- Closes the arm end of a robot reducer's drum, holds its shaft seal and lets old grease out.
- Datum z = 0 is the face on the housing, +z toward the arm; angles from +x.
- Housing: 220 mm across, bore 180 mm. A bearing ring ends 2.5 mm inside that bore, and an O-ring lies in the housing's face on a 186 mm circle.
- On a 202 mm circle: eight M8 frame bolts from 22.5°, clamping this plate; four M8 cap screws from 45°, whose heads must not stand out; two 8 mm dowels, reamed later, at 0° and 180°; and a 6 mm dowel standing 5 mm out of the housing at −33.75°.
- Seal: 140 × 160 × 13 mm, on a 140 mm shaft that turns at up to 25 rpm.
- The arm sweeps past at z = 24. Bolt heads with washers are 9.6 mm high and need 2 mm of air.
- Grease leaves at the drum's rim, at 170°, closed by an M6 plug.
- The plate must come off without prying. 1,500 a year.

The bolt heads and their air limit the rim to 24 − 9.6 − 2 = 12.4 mm, so it is 12. A 13 mm seal doesn't fit in that, so a 170 mm spigot adds 5 mm round it. The seal sits 0.3 mm below the end, against a 150 mm shoulder.

I forge the plate in C45, turn and drill it, and grind the pilot and spigot. The pilot is 179.99 mm across and 2.3 high, which centres the plate and stays 0.2 clear of the bearing. Counterbores 9 mm deep sink the 8 mm screw heads. The clocking hole is 6.2 mm, loose on its dowel, so that the pilot alone does the centring. Two M8 jacking holes at 90° and 270° lift the plate off.

For the grease, a 4 mm hole rises at 84 mm radius, just inside the pilot ring, and meets a hole drilled in from the rim and tapped M6. That leaves 2 mm of steel to the seal's bore.

CAD program (CadQuery, mm):

```python
"""Output plate."""

from math import cos, radians, sin, tan

import cadquery as cq

BREAK, EDGE, LEAD = 0.3, 0.5, 1.0  # chamfers: broken edge, outer edge, lead-in
CORNER = 0.8  # radius in turned corners
DRILL_POINT, JIG_POINT = 140, 118  # of carbide drills, and of those in a jig
TAP_DRILL = {5: 4.2, 6: 5, 8: 6.8, 10: 8.5}
DRUM_D = 220
PLATE_T = 12
SPIGOT_D, SPIGOT_H = 170, 5  # h6, as on the motor end's plate, which shares this rim and centres the unit; here it only houses the seal
SPIGOT_LEAD_W, SPIGOT_LEAD_H = 0.8, 1.4
RELIEF_W, RELIEF_RAMP, RELIEF_DEPTH = 0.7, 0.7, 0.3  # at the foot of a spigot or journal
BOLT_CIRCLE = 202
MOUNT_D, MOUNT_COUNT, MOUNT_START = 9, 8, 22.5  # for the robot's M8 bolts
SCREW_D = 8
SCREW_COUNT = 4
SCREW_START = 45
SCREW_CLEAR_D = 9
SCREW_CBORE_D = 14
SCREW_CBORE_H = 9
JACK_COUNT, JACK_START = 2, 90  # tapped M8, to lift a plate off
REAM_D, REAM_COUNT = 7.5, 2  # pilots for the robot's dowels
PILOT_H, PILOT_BORE, PILOT_PLAY = 2.3, 174, 0.01  # centres a plate in the main bearing's bore
LOWER_DOWEL_ANGLE = 33.75
DOWEL_HOLE_D, DOWEL_HOLE_H = 6.2, 6.5  # in the plate
SEAL_OD = 160
SEAL_W = 13
SEAL_SHOULDER_D = 150
SEAL_SUNK = 0.3
PORT_D, PORT_ANGLE, PORT_THREAD_H = 6, 190, 9  # in the output plate's rim; it also takes a DIN 71412 nipple
PORT_WAY_D, PORT_WAY_R, PORT_WAY_EDGE = 4, 84, 0.1  # the hole that leads to it
MAIN_OD = 180
CHAMFER, FILLET = "chamfer", "fillet"


def polar(radius, angle):
    return radius * cos(radians(angle)), radius * sin(radians(angle))


def circle_of(diameter, count, start=0):
    return [polar(diameter / 2, start + 360 * k / count) for k in range(count)]


MOUNT_AT = circle_of(BOLT_CIRCLE, MOUNT_COUNT, MOUNT_START)
SCREW_AT = circle_of(BOLT_CIRCLE, SCREW_COUNT, SCREW_START)
JACK_AT = circle_of(BOLT_CIRCLE, JACK_COUNT, JACK_START)
REAM_AT = circle_of(BOLT_CIRCLE, REAM_COUNT)


def half_section(corners):
    """The sketch of a turned piece, from corners (radius, z) or (radius, z, CHAMFER or FILLET, size)."""
    outline = cq.Wire.makePolygon([cq.Vector(*corner[:2]) for corner in corners], close=True)
    section = cq.Sketch().face(outline)
    for r, z, kind, size in [corner for corner in corners if len(corner) == 4]:
        section.reset().vertices(cq.selectors.NearestToPointSelector((r, z, 0)))
        if kind == CHAMFER:
            section.chamfer(size)
        else:
            section.fillet(size)
    return section.reset()


def on_underside(z, place):
    """Where a hole goes up into a face that looks down."""
    return cq.Plane(origin=(*place, z), xDir=(1, 0, 0), normal=(0, 0, -1))


def on_rim(angle, z):
    """Where a hole goes into the drum's outside, toward the axis."""
    return cq.Plane(origin=(*polar(DRUM_D / 2, angle), z), xDir=(0, 0, 1), normal=(*polar(1, angle), 0))


def point_height(diameter, angle=DRILL_POINT):
    return diameter / 2 / tan(radians(angle / 2))


def hole_section(diameter, depth, edge, core, core_depth=None, point=DRILL_POINT):
    """A hole below z = 0 with a chamfered mouth. It ends in a drill point of the core's size, at core_depth if it goes on at that size."""
    mouth = [(0, 0), (diameter / 2 + edge, 0), (diameter / 2, -edge), (diameter / 2, -depth)]
    step = [(core / 2, -depth), (core / 2, -core_depth)] if core_depth else []
    return [*mouth, *step, (0, -(core_depth or depth) - point_height(core, point))]


def hole(plane, *sizes):
    cutter = cq.Workplane("XZ").polyline(hole_section(*sizes)).close().revolve(360, (0, 0, 0), (0, 1, 0))
    return cq.Workplane(obj=cutter.val().moved(cq.Location(plane)))


PLATE_TOP = PLATE_T + SPIGOT_H
PILOT_R = (MAIN_OD - PILOT_PLAY) / 2
PLATE_RIM = [
    (PILOT_BORE / 2, 0, FILLET, CORNER),
    (PILOT_BORE / 2, -PILOT_H, CHAMFER, BREAK),
    (PILOT_R, -PILOT_H, CHAMFER, BREAK),
    (PILOT_R, 0, FILLET, CORNER / 2),
    (DRUM_D / 2, 0, CHAMFER, EDGE),
    (DRUM_D / 2, PLATE_T, CHAMFER, EDGE),
    (SPIGOT_D / 2 - RELIEF_DEPTH, PLATE_T, FILLET, CORNER / 2),
    (SPIGOT_D / 2 - RELIEF_DEPTH, PLATE_T + RELIEF_W),
    (SPIGOT_D / 2, PLATE_T + RELIEF_W + RELIEF_RAMP),
    (SPIGOT_D / 2, PLATE_TOP - SPIGOT_LEAD_H),
    (SPIGOT_D / 2 - SPIGOT_LEAD_W, PLATE_TOP),
]
SEAL_SEAT = PLATE_TOP - SEAL_SUNK - SEAL_W
OUTPUT_PLATE_SECTION = [
    *PLATE_RIM,
    (SEAL_OD / 2, PLATE_TOP, CHAMFER, LEAD),
    (SEAL_OD / 2, SEAL_SEAT, FILLET, CORNER),
    (SEAL_SHOULDER_D / 2, SEAL_SEAT, CHAMFER, BREAK),
    (SEAL_SHOULDER_D / 2, 0, CHAMFER, EDGE),
]
OUTPUT_DOWEL_AT = polar(BOLT_CIRCLE / 2, -LOWER_DOWEL_ANGLE)  # the output plate lies turned over
PORT_WAY_AT, PORT_LEVEL, PORT_DRILL_H = polar(PORT_WAY_R, -PORT_ANGLE), PLATE_T / 2, DRUM_D / 2 - PORT_WAY_R


def end_plate(section, dowel_at):
    return (
        cq.Workplane("XZ")
        .placeSketch(half_section(section))
        .revolve(360, (0, 0, 0), (0, 1, 0))
        .copyWorkplane(cq.Workplane("XY", origin=(0, 0, PLATE_T)))
        .pushPoints(MOUNT_AT)
        .cskHole(MOUNT_D, MOUNT_D + 2 * EDGE, 90)
        .pushPoints(SCREW_AT)
        .cskHole(SCREW_CBORE_D, SCREW_CBORE_D + 2 * BREAK, 90, SCREW_CBORE_H)
        .pushPoints(SCREW_AT)
        .hole(SCREW_CLEAR_D)
        .pushPoints(JACK_AT)
        .cskHole(SCREW_D, SCREW_D + 2 * EDGE, 90)
        .pushPoints(REAM_AT)
        .hole(REAM_D)
        .cut(hole(on_underside(0, dowel_at), DOWEL_HOLE_D, DOWEL_HOLE_H, BREAK, DOWEL_HOLE_D))
    )


result = (
    end_plate(OUTPUT_PLATE_SECTION, OUTPUT_DOWEL_AT)
    .cut(hole(on_rim(-PORT_ANGLE, PORT_LEVEL), PORT_D, PORT_THREAD_H, BREAK, TAP_DRILL[PORT_D], PORT_DRILL_H, JIG_POINT))
    .cut(hole(on_underside(0, PORT_WAY_AT), PORT_WAY_D, PORT_LEVEL, PORT_WAY_EDGE, PORT_WAY_D, None, JIG_POINT))
)
```
